This cover closes the top of a robot's left track module and carries electronics plus up to 150 N of loose kit; two are needed a year, for dry, dusty plants. It lies between powder-coated walls at x = 102 and 268 mm from the robot's midplane, with M4 screws 12 mm below its top at s = 194, 242, 430, 600 and 840 mm behind the wheel axle on the inner wall, and at 164, 186, 509, 531, 849 and 871 on the outer. On top, as x/s, sit a converter (M3, ±50 by ±63 about 174/322), a circuit board on 30 mm pillars (M3, ±58 by ±80 about 176/518), a radio (M3, ±53 by ±24 about 197/764), a screen stand (M4 at 197/652 and 245/672), an inertial unit (M2.5 at 239/404 and 259/424), two rails (M3, ±29 along s about 258/225 and 258/600) and two 25 mm cable grommets at 246/462 and 246/540. The track's belt runs beneath, from x = 119 to 239, its cleats 11.8 mm below the cover's top.

A shallow channel does both jobs: its web is the shelf and its two flanges reach the wall screws. It is laser-cut and bent from 2 mm 5052-H32, which bends well and weighs a third of steel.

The channel is 165.7 mm wide, 0.15 mm short of each wall, to leave room for the coats of paint. It runs from s = 140 to 880. The flanges are 20 mm deep and hold press nuts, so the screws go in from outside the walls.

The longest gap between outer screws is 323 mm. With all 150 N at its middle on one flange, bending is 150 x 323 / 4 = 12,100 N mm. Over a section modulus of 2 x 20² / 6 = 133 mm³ that is 91 MPa, about half the sheet's yield.

A window of 76 x 104 mm lies under the converter, which covers it. Under the board the sheet stays whole: the board stands 30 mm above it, so small loose kit can slip under, and would fall through a window there onto the moving belt. One of 84 x 130 mm would save only 58 g. Two rows of spare 4.5 mm holes at the front take later kit.

The part in FreeCAD (millimetres):

```python
"""Left deck."""

import FreeCAD as App
import Part
from FreeCAD import Vector

STEEL = 2  # chassis sheet, and the aluminium decks and shelves with it
CLEAR = {2.5: 2.9, 3: 3.4, 4: 4.5, 5: 5.5, 6: 6.6}
PRESS_NUT_HOLE = 5.4  # for a self-clinching nut M4
COAT = 0.15  # at each end of a pan, for its own powder coat and the side plate's
M_GRID = 10  # half the spacing of the inertial unit's holes
BAY = 100  # half the middle bay
SIDE_IN, SIDE_OUT = BAY + STEEL, 268  # a track module's inside faces
MODULE_W, MODULE_X = SIDE_OUT - SIDE_IN, (SIDE_OUT + SIDE_IN) / 2
PAN_W = MODULE_W - 2 * COAT
DECK_H, DECK_FRONT, DECK_REAR = 155, 140, 880
FLANGE, FLANGE_HOLE = 20, 12  # depth of the chassis flanges, and of their screws
UPRIGHTS = (175, 520, 860)
TRAY_HOLES = 24
TOP_MEMBER = (218, DECK_H)
BOARD_HOLES = (116, 160)
BOARD_AT = (176, 518)
CONVERTER, CONVERTER_AT = (124, 150, 30), (174, 322)
RADIO, RADIO_AT = (130, 72, 22), (197, 764)
IMU_AT = (249, 414)
RAILS_S, RAIL_X, RAIL = (225, 600), 258, (14, 78, 12)
GROMMETS_S = (462, 540)
GROMMET_X = 246
GROMMET_HOLE = 25
STAND_AT = (226, 686)
STAND_TURN = 23
STAND_FOOT = 30


def grid(dx, dy, about=(0, 0)):
    """Points at dx and dy to each side of a middle."""
    return [(about[0] + x, about[1] + y) for x in sorted({-dx, dx}) for y in sorted({-dy, dy})]


def drill(shape, points, diameter, placement=App.Placement()):
    """Holes through the sheet at points on the placement's XY plane."""
    holes = [Part.makeCylinder(diameter / 2, 4 * STEEL, Vector(x, y, -2 * STEEL)) for x, y in points]
    return shape.cut([hole.transformed(placement.toMatrix()) for hole in holes])


def channel(width, depth, thickness, length):
    """A bent channel along y: the web's outside on z = 0, flanges toward -z, inner radius one thickness."""

    def block(w, top, radius):
        box = Part.makeBox(w, length, depth + top, Vector(-w / 2, 0, -depth))
        bends = [e for e in box.Edges if e.BoundBox.YLength > length / 2 and e.CenterOfMass.z > -depth / 2]
        return box.makeFillet(radius, bends)

    return block(width, 0, 2 * thickness).cut(block(width - 2 * thickness, -thickness, thickness))


OUTER_DECK_SCREWS = [p for s in UPRIGHTS for p in grid(11, 0, (s, DECK_H - FLANGE_HOLE))]
INNER_DECK_SCREWS = [(s, DECK_H - FLANGE_HOLE) for s in (430, 600, 840)]
IMU_SCREWS = grid(M_GRID, M_GRID, IMU_AT)[::3]
STAND_SCREWS = grid(26, 0, (-14, -STAND_FOOT + 10))


def tray_screws(tray):
    """Screws 24 mm to each side of a cross member's middle; here those at s = 194 and 242 on the inner wall."""
    return grid(TRAY_HOLES, 0, (tray[0], tray[1] - FLANGE_HOLE))


def box_screws(size, about=(0, 0)):
    return grid(size[0] / 2 - 12, size[1] / 2 - 12, about)


def deck():
    """A shallow channel over one track, in the base's x and s, its top on z = 0."""
    pan = channel(PAN_W, FLANGE, STEEL, DECK_REAR - DECK_FRONT).translated(Vector(MODULE_X, DECK_FRONT, 0))
    to_yz = App.Rotation(Vector(1, 1, 1), 120)  # x to y, y to z, z to x
    for x, points in ((SIDE_IN, INNER_DECK_SCREWS + tray_screws(TOP_MEMBER)), (SIDE_OUT, OUTER_DECK_SCREWS)):
        pan = drill(pan, [(s, h - DECK_H) for s, h in points], PRESS_NUT_HOLE, App.Placement(Vector(x, 0, 0), to_yz))
    pan = drill(pan, [(MODULE_X + 24 * n - 60, s) for n in range(6) for s in (DECK_FRONT + 14, DECK_FRONT + 36)], CLEAR[4])  # spare holes
    pan = drill(pan, grid(BOARD_HOLES[0] / 2, BOARD_HOLES[1] / 2, BOARD_AT), CLEAR[3])  # no window under the board: loose kit would fall onto the belt
    pan = drill(pan, [p for s in RAILS_S for p in grid(0, RAIL[1] / 2 - 10, (RAIL_X, s))], CLEAR[3])
    return drill(pan, [(GROMMET_X, s) for s in GROMMETS_S], GROMMET_HOLE)


part = deck()
part = drill(part, box_screws(CONVERTER, CONVERTER_AT) + box_screws(RADIO, RADIO_AT), CLEAR[3])
part = drill(part, IMU_SCREWS, CLEAR[2.5])
part = drill(part, STAND_SCREWS, CLEAR[4], App.Placement(Vector(*STAND_AT, 0), App.Rotation(Vector(0, 0, 1), STAND_TURN)))

window = Part.makeBox(76, 104, 3 * STEEL, Vector(CONVERTER_AT[0] - 76 / 2, CONVERTER_AT[1] - 104 / 2, -2 * STEEL))
window = window.makeFillet(12, [e for e in window.Edges if e.BoundBox.ZLength > STEEL])

result = part.cut(window)
Part.show(result)
```
